This middle section of a small servo's case holds motor, sensor, board and gear supports, and sheds the motor's heat. Heights are from the servo's underside, x from the gear pin: covers meet it at 2.4 and 23.4 mm, the upper with a 38 × 17 mm round-ended cavity, the lower with a 35.84 × 16.24 mm round-ended lip up to 3.2, four M2 screws pass on 35.4 × 15.4 mm, and the case enters a 40.5 × 20.5 mm opening. At x = -10.5 sit a 13 × 4 mm bearing (foot at 18.8, up to 350 N) and a 10 mm square sensor with corners rounded 1.5 mm (face at 17.2, one M1.6 screw 8.4 mm from its axis, at 35° from +x); at x = 8.4 a 16 × 16 mm motor (face at 20.6, two M1.6 screws 10.4 mm apart across the case); sensor and motor each centre on a 4 mm pilot; 4.42 mm bushes end at 23.2 (x = 0) and 27.2 (x = 8.4), the latter inside a turning hub of 7 mm bore, whose 13.53 mm wheel starts at 24.4; a 14.67 mm wheel at x = 0, height 23.2 to 24.0, meets the motor's 3.22 mm pinion, which ends at 24.5; a 32.8 × 16.2 mm board (a 35.8 mm round-ended one, cut off at x = -14.9) tops out at 4.3; the lead leaves at the -x end through a soft grommet, its neck squeezed to 5.2 × 2.8 mm at height 3.2 in 1.6 mm of wall, its anchor 7.2 mm wide behind that and up to 5.0; 30,000 a year.

Heat and bearing load both ask for metal, so I mill the body from 6061-T6, from below and from above, and anodise it. At 40 × 20 mm it clears the opening by 0.25 mm a side. The motor's 16.1 mm bore leaves a thin gap for heat-conducting paste and 1.95 mm of wall at the flanks.

The upper bush must stand above the motor's pinion, so a 6.4 mm tower carries it, 0.3 mm clear of the turning hub. A window 1.5 mm high, cut on a 7.55 mm radius, lets the wheel through to the pinion. The well beside it is lengthened by 2.5 mm, so the wheel can come down and then slide under the tower.

The bearing seat is 12.99 mm for a press fit, and its floor is relieved under the inner ring. A spigot 1.5 mm high and 17.05 mm wide grips the upper cover's long walls and passes the gear load across without play. The board rests on a ledge 0.5 mm wide, so metal touches only its bare rim.

The model, in build123d:

```python
"""Middle case."""

import math
from typing import NamedTuple
from build123d import *

ON_BASE = (Align.CENTER, Align.CENTER, Align.MIN)
FROM_TOP = (Align.CENTER, Align.CENTER, Align.MAX)


class Gear(NamedTuple):
    """An involute spur gear. Only the pitch diameters serve here, to place the axes."""

    module: float
    teeth: int
    shift: float
    topping: float = 0.0  # modules turned off the tips, to leave them a land
    backlash: float = 0.02  # taken off each tooth's thickness

    @property
    def pitch_d(self):
        return self.module * self.teeth

    @property
    def tip_d(self):
        return self.module * (self.teeth + 2 + 2 * self.shift - 2 * self.topping)

    @property
    def root_d(self):
        return self.module * (self.teeth - 2.5 + 2 * self.shift)


class Bearing(NamedTuple):
    """An open miniature ball bearing."""

    bore: float
    d: float
    w: float
    inner_ring_d: float
    outer_ring_bore: float


SHIFT, FIRST_SHIFT, TOPPING = 0.45, 0.55, 0.06  # pinions plus, wheels minus
MOTOR_PINION, WHEEL_1 = Gear(0.3, 8, FIRST_SHIFT, 3 * TOPPING), Gear(0.3, 48, -FIRST_SHIFT)
PINION_3, OUTPUT_WHEEL = Gear(0.5, 10, SHIFT, TOPPING), Gear(0.5, 32, -SHIFT)
OUTPUT_X = -(PINION_3.pitch_d + OUTPUT_WHEEL.pitch_d) / 2  # the centre pin stands at x = 0
MOTOR_X = (MOTOR_PINION.pitch_d + WHEEL_1.pitch_d) / 2  # gear 2 turns on the same axis, above the motor
CASE_L, CASE_W, CASE_R = 40, 20, 1
LOWER_SEAM, UPPER_SEAM, SEAM_EDGE = 2.4, 23.4, 0.08
SCREW_PITCH_X, SCREW_PITCH_Y = 35.4, 15.4
SCREW_HOLE_D = 2.2
SCREW_PLACES = [(sx * SCREW_PITCH_X / 2, sy * SCREW_PITCH_Y / 2) for sx in (-1, 1) for sy in (-1, 1)]
LEAD_IN = 0.3  # at bores, seats and spigots
EDGE = 0.15  # small broken edges
PILOT_PLAY = 0.08  # a side, between the bottom cover's lip and the middle case; half of it at each end of the spigot
GEAR_ROOM_L, GEAR_ROOM_W = 38, 17
BAND_Z, BAND_PITCH, BANDS, BAND_W, BAND_DEPTH, BAND_L = 8, 2.4, 4, 1, 0.3, 8.5
BAND_CUTTER_D = 10  # the bands run out on this circle
DECK, SPIGOT_TOP, GEAR_WELL_W, BAY_D, BAY_SLIDE = 23, 24.9, 14.6, 15.2, 2.5  # wheel 1 comes down in its bay and slides under the tower
SPIGOT_TIGHT = 0.05  # the top case's long walls spring over the spigot, and pass the torque across the seam without play
SPIGOT_L, SPIGOT_W = GEAR_ROOM_L - PILOT_PLAY, GEAR_ROOM_W + SPIGOT_TIGHT
BOARD_ROOM_L, BOARD_ROOM_W, LEDGE = 36, 16.4, 4.3
LEDGE_W, TRACK_RELIEF = 0.5, 0.7  # the board touches metal only on its bare rim
SENSOR_ROOM_W, SENSOR_ROOM_END, SENSOR_ROOM_R, SENSOR_SEAT = 14.8, -1, 3.5, 17.2
MOTOR_BORE, MOTOR_SEAT, PILOT_BORE = 16.1, 20.6, 4  # heat-conducting paste fills the gap round the motor
TOWER_D, TOWER_TOP, WINDOW_R, WINDOW_H = 6.4, 27, 7.55, 1.5
DECK_BUSH_D = 4.4
DECK_BUSH_SEAT = 2
SMALL_SCREW_D = 1.6
SMALL_HOLE_D = 1.8
SMALL_RECESS_D = 3.5
SMALL_RECESS_DEPTH = 0.6
LEAD_Z = 3.2
NECK_W, NECK_H, NECK_L = 5.2, 2.8, 1.6
ANCHOR_W = 7.2
ANCHOR_R = 1.2
WELL_X = -CASE_L / 2 + NECK_L
LOWER = Bearing(5, 13, 4, 7.6, 10.6)
LOWER_SEAT_D = LOWER.d - 0.01
RING_RELIEF = 0.2
OUTPUT_FOOT = DECK - RING_RELIEF - LOWER.w
MOTOR_SCREW_PITCH = 10.4
POT_EAR_R = 8.4
POT_EAR_ANGLE = 35
POT_EAR = (POT_EAR_R * math.cos(math.radians(POT_EAR_ANGLE)), POT_EAR_R * math.sin(math.radians(POT_EAR_ANGLE)))
SENSOR_SCREW_AT = (OUTPUT_X + POT_EAR[0], POT_EAR[1])


def level(z):
    return Plane.XY.offset(z)


def edges_at(part, z):
    return part.edges().filter_by_position(Axis.Z, z - 0.001, z + 0.001)


def well_face():
    """Where the grommet's anchor lies, in the middle case and the bottom cover."""
    with BuildSketch() as plan:
        with Locations((WELL_X, 0)):
            RectangleRounded(4, ANCHOR_W, ANCHOR_R, align=(Align.MIN, Align.CENTER))
    return plan.face()


def band_face():
    """What one band takes from the +X end: it wraps both corners and runs out on the flanks."""
    cutter_r = BAND_CUTTER_D / 2
    floor_x = CASE_L / 2 - BAND_L + math.sqrt(cutter_r**2 - (cutter_r - BAND_DEPTH) ** 2)
    with BuildSketch() as plan:
        with Locations((floor_x, 0)):
            Rectangle(BAND_L, CASE_W + 2, align=(Align.MIN, Align.CENTER))
        with Locations(*[(floor_x, side * (CASE_W / 2 - BAND_DEPTH + cutter_r)) for side in (1, -1)]):
            Circle(cutter_r)
        RectangleRounded(CASE_L - 2 * BAND_DEPTH, CASE_W - 2 * BAND_DEPTH, CASE_R - BAND_DEPTH, mode=Mode.SUBTRACT)
    return plan.face()


def sensor_room_face():
    centre_x = -(BOARD_ROOM_L - BOARD_ROOM_W) / 2
    with BuildSketch() as plan:
        with Locations((centre_x, 0)):
            Circle(SENSOR_ROOM_W / 2)
            Rectangle(SENSOR_ROOM_END - centre_x, SENSOR_ROOM_W, align=(Align.MIN, Align.CENTER))
        fillet(plan.vertices().group_by(Axis.X)[-1], SENSOR_ROOM_R)
    return plan.face()


def on_level(face, z):
    return face.moved(Location((0, 0, z)))


with BuildPart() as case:
    with BuildSketch(level(LOWER_SEAM)):
        RectangleRounded(CASE_L, CASE_W, CASE_R)
    extrude(amount=UPPER_SEAM - LOWER_SEAM)
    chamfer(edges_at(case, LOWER_SEAM) + edges_at(case, UPPER_SEAM), SEAM_EDGE)
    # Cooling bands
    for k in range(BANDS):
        for turn in (0, 180):
            extrude(on_level(band_face().rotate(Axis.Z, turn), BAND_Z + k * BAND_PITCH), BAND_W, dir=(0, 0, 1), mode=Mode.SUBTRACT)
    # The top case's spigot, and the well inside it whose floor is the deck
    with BuildSketch(level(UPPER_SEAM)):
        SlotOverall(SPIGOT_L, SPIGOT_W)
    extrude(amount=SPIGOT_TOP - UPPER_SEAM)
    chamfer(edges_at(case, SPIGOT_TOP), LEAD_IN)
    with BuildSketch(level(DECK)):
        SlotCenterPoint(((OUTPUT_X + MOTOR_X) / 2, 0), (MOTOR_X, 0), GEAR_WELL_W)
        SlotCenterPoint((-BAY_SLIDE / 2, 0), (0, 0), BAY_D)
    extrude(amount=SPIGOT_TOP - DECK, mode=Mode.SUBTRACT)
    # Tower of gear 2; wheel 1 reaches the motor pinion through its window
    with Locations((MOTOR_X, 0, DECK)):
        Cylinder(TOWER_D / 2, TOWER_TOP - DECK, align=ON_BASE)
    with Locations((0, 0, DECK)):
        Cylinder(WINDOW_R, WINDOW_H, align=ON_BASE, mode=Mode.SUBTRACT)
    # Rooms of the board, the sensor and the motor
    with BuildSketch(level(LOWER_SEAM)):
        SlotOverall(BOARD_ROOM_L, BOARD_ROOM_W)
        add(well_face())
    extrude(amount=LEDGE - LOWER_SEAM, mode=Mode.SUBTRACT)
    with BuildSketch(level(LEDGE)):
        SlotOverall(BOARD_ROOM_L - 2 * LEDGE_W, BOARD_ROOM_W - 2 * LEDGE_W)
        add(well_face())
    extrude(amount=TRACK_RELIEF, mode=Mode.SUBTRACT)
    extrude(on_level(sensor_room_face(), LEDGE), SENSOR_SEAT - LEDGE, dir=(0, 0, 1), mode=Mode.SUBTRACT)
    with Locations((MOTOR_X, 0, LEDGE)):
        Cylinder(MOTOR_BORE / 2, MOTOR_SEAT - LEDGE, align=ON_BASE, mode=Mode.SUBTRACT)
    with Locations((-CASE_L / 2, 0, LEAD_Z)):
        Box(2 * NECK_L + 1, NECK_W, NECK_H, mode=Mode.SUBTRACT)
    # Seats of the lower bearing and both bushes; the pilots of sensor and motor lie in line with them
    with Locations((OUTPUT_X, 0, DECK)):
        Cylinder(LOWER_SEAT_D / 2, DECK - OUTPUT_FOOT, align=FROM_TOP, mode=Mode.SUBTRACT)
        Cone(LOWER_SEAT_D / 2, LOWER_SEAT_D / 2 + LEAD_IN, LEAD_IN, align=FROM_TOP, mode=Mode.SUBTRACT)
        Cylinder(LOWER.outer_ring_bore / 2, DECK - OUTPUT_FOOT + RING_RELIEF, align=FROM_TOP, mode=Mode.SUBTRACT)
        Cylinder(PILOT_BORE / 2, DECK - SENSOR_SEAT, align=FROM_TOP, mode=Mode.SUBTRACT)
    for x, top in ((0, DECK), (MOTOR_X, TOWER_TOP)):
        with Locations((x, 0, top)):
            Cylinder(DECK_BUSH_D / 2, DECK_BUSH_SEAT, align=FROM_TOP, mode=Mode.SUBTRACT)
            Cone(DECK_BUSH_D / 2, DECK_BUSH_D / 2 + EDGE, EDGE, align=FROM_TOP, mode=Mode.SUBTRACT)
    with Locations((MOTOR_X, 0, TOWER_TOP)):
        Cylinder(PILOT_BORE / 2, TOWER_TOP - MOTOR_SEAT, align=FROM_TOP, mode=Mode.SUBTRACT)
    # Screw holes
    with Locations(*[(MOTOR_X, side * MOTOR_SCREW_PITCH / 2, DECK) for side in (1, -1)]):
        Cylinder(SMALL_RECESS_D / 2, SMALL_RECESS_DEPTH, align=FROM_TOP, mode=Mode.SUBTRACT)
        Cylinder(SMALL_HOLE_D / 2, DECK - MOTOR_SEAT, align=FROM_TOP, mode=Mode.SUBTRACT)
    with Locations((*SENSOR_SCREW_AT, DECK)):
        Hole(SMALL_SCREW_D / 2, DECK - SENSOR_SEAT)
    with Locations(*[(x, y, UPPER_SEAM) for x, y in SCREW_PLACES]):
        Hole(SCREW_HOLE_D / 2)

result = case.part
```
